On top of a drone, a small camera tilts from level to straight up. The yoke carries its servo and its far pivot. Origin: the middle of the fixing holes, on the deck's top face; x right, y forward, z up.
- Deck: 2 mm thick, with 3.4 mm holes at (±42, ±6) for 2.9 × 9.5 tapping screws from below.
- Tilt axis: along x, at y 5.5, z 50.
- Servo: a case 23 × 12 mm in section, centred on y 0, z 50, from x −77 to −47. Its ears bear toward the right at x −54, with 2.2 mm tapping screws at y ±14.
- Far pivot: a 3 mm pin fixed in the camera's cradle, reaching x 47. The cradle's end face is at x 37.
- Cradle and camera sweep 35 mm round the axis, between x −37 and 37.
- Camera, cradle and servo weigh 100 g; 3 g landings.
- Propellers turn 25 mm below the deck's top, so nothing may hang over its edge downward.
- 10 a year.

At 3 g the load is only 0.1 × 9.81 × 3 = 2.9 N. What matters is that both ends of the tilt axis stay in line, so I print the yoke as one frame in PA12.

A 4 mm thick base bar, 20 mm wide, runs below the camera. Its top is at z 12, and the camera's sweep comes down to 15. The sides rise outside the sweep and lean in to the two bearings, each stiffened by a thin brace. Four 7 mm feet lift the bar 8 mm off the deck, which gives the screws length: the pilot holes are 9.5 mm deep.

On the left, a 5 mm pad takes the servo's ears at x −54. Its pocket has 0.3 mm of play and is open at the top. On the right, a boss from x 38 to 51.5 has a 3.3 mm bore, so the pin runs in it over 9 mm. The cradle keeps 1 mm of end play. Everything stays above the deck, away from the propellers.

The part in CadQuery (millimetres):

```python
"""Camera yoke. x and y count from the middle of the fixing holes; the deck's top face is at z = 290."""

import cadquery as cq

PILOT_29, PILOT_22 = 2.3, 1.7  # for thread-forming screws
LEAD_IN = 0.3
PLATE_T = 2
ARM_Z = 225
HUB_GAP = 22
HUB_ROOF = ARM_Z + HUB_GAP / 2
HUB_TOP = HUB_ROOF + PLATE_T
PRINT_PLAY = 0.3
POST_L = 50
DECK_Z = HUB_TOP + POST_L
YOKE_Y, YOKE_Z, YOKE_HALF, YOKE_W, YOKE_T, YOKE_FEET = 150, 298, 76, 20, 4, (84, 12)
YOKE_KNEE, YOKE_SHOULDER = (70, 324), (49, 333)
LOOK_Y, LOOK_Z = 155.5, 340
SERVO = (30, 23, 12)
SERVO_TAB_X = -56
SERVO_TAB_T = 2
SERVO_SCREW_Y = 14
HORN_X = -37
PIVOT_D, PIVOT_L, PIVOT_BOSS_D, PIVOT_BOSS_END, PIVOT_END_PLAY = 3, 16, 9, 51.5, 1
PIVOT_BORE = PIVOT_D + PRINT_PLAY
BRACE_AT, BRACE, BRACE_ANGLE = (62.5, 320), (28, 1.8, 3), 48
SEAT_PAD, SEAT_PAD_DROP, YOKE_FOOT_D, YOKE_PILOT_L = (36, 15, 5), 2.5, 7, 9.5
SERVO_SEAT_X = SERVO_TAB_X + SERVO_TAB_T
FLOOR = (True, True, False)


def grid(size, centre=(0, 0)):
    return [(centre[0] + i * size[0] / 2, centre[1] + j * size[1] / 2) for i in (-1, 1) for j in (-1, 1)]


def both_sides(half):
    return half + [(-x, y) for x, y in reversed(half)]


knee, shoulder, t = YOKE_KNEE, YOKE_SHOULDER, YOKE_T
outer = [(YOKE_HALF, YOKE_Z), (YOKE_HALF, YOKE_Z + t), (knee[0], knee[1] + 2), (shoulder[0], shoulder[1] + 1), (shoulder[0], shoulder[1] - 3), (knee[0] - 3, knee[1] - 1), (YOKE_HALF - t, YOKE_Z + t)]
yoke = cq.Workplane("XZ").polyline(both_sides(outer)).close().extrude(YOKE_W / 2, both=True)

# braces
for s in (-1, 1):
    brace = (
        cq.Workplane("XY")
        .box(BRACE[0], BRACE[2], BRACE[1])
        .rotate((0, 0, 0), (0, 1, 0), s * BRACE_ANGLE)
        .translate((s * BRACE_AT[0], 0, BRACE_AT[1]))
    )
    yoke = yoke.union(brace)

# servo seat
seat = (
    cq.Workplane("YZ", origin=(SERVO_SEAT_X, 0, LOOK_Z - SEAT_PAD_DROP))
    .rect(*SEAT_PAD[:2])
    .extrude(SEAT_PAD[2])
    .edges("|X")
    .fillet(2)
    .pushPoints([(-SERVO_SCREW_Y, SEAT_PAD_DROP), (SERVO_SCREW_Y, SEAT_PAD_DROP)])
    .circle(PILOT_22 / 2)
    .cutBlind(SEAT_PAD[2])
)
servo = cq.Workplane("XY", origin=(SERVO_SEAT_X, 0, LOOK_Z - SERVO[2] / 2 - PRINT_PLAY)).box(
    SERVO[0], SERVO[1] + 2 * PRINT_PLAY, SERVO[2] + 1, centered=FLOOR
)
yoke = yoke.union(seat).cut(servo)

# pivot boss
boss = (
    cq.Workplane("YZ", origin=(PIVOT_END_PLAY - HORN_X, LOOK_Y - YOKE_Y, LOOK_Z - SEAT_PAD_DROP))
    .slot2D(SEAT_PAD[1], PIVOT_BOSS_D, 90)
    .extrude(PIVOT_BOSS_END + HORN_X - PIVOT_END_PLAY)
    .faces(">X")
    .workplane(origin=(PIVOT_BOSS_END, LOOK_Y - YOKE_Y, LOOK_Z))
    .cskHole(PIVOT_BORE, PIVOT_BORE + 2 * LEAD_IN, 90, depth=PIVOT_L)
)
yoke = yoke.union(boss)

feet = cq.Workplane("XY", origin=(0, 0, DECK_Z + PLATE_T)).pushPoints(grid(YOKE_FEET))
yoke = yoke.union(feet.circle(YOKE_FOOT_D / 2).extrude(YOKE_Z - DECK_Z - PLATE_T))
pilots = cq.Workplane("XY", origin=(0, 0, DECK_Z + PLATE_T)).pushPoints(grid(YOKE_FEET))
yoke = yoke.cut(pilots.circle(PILOT_29 / 2).extrude(YOKE_PILOT_L))

result = yoke
```
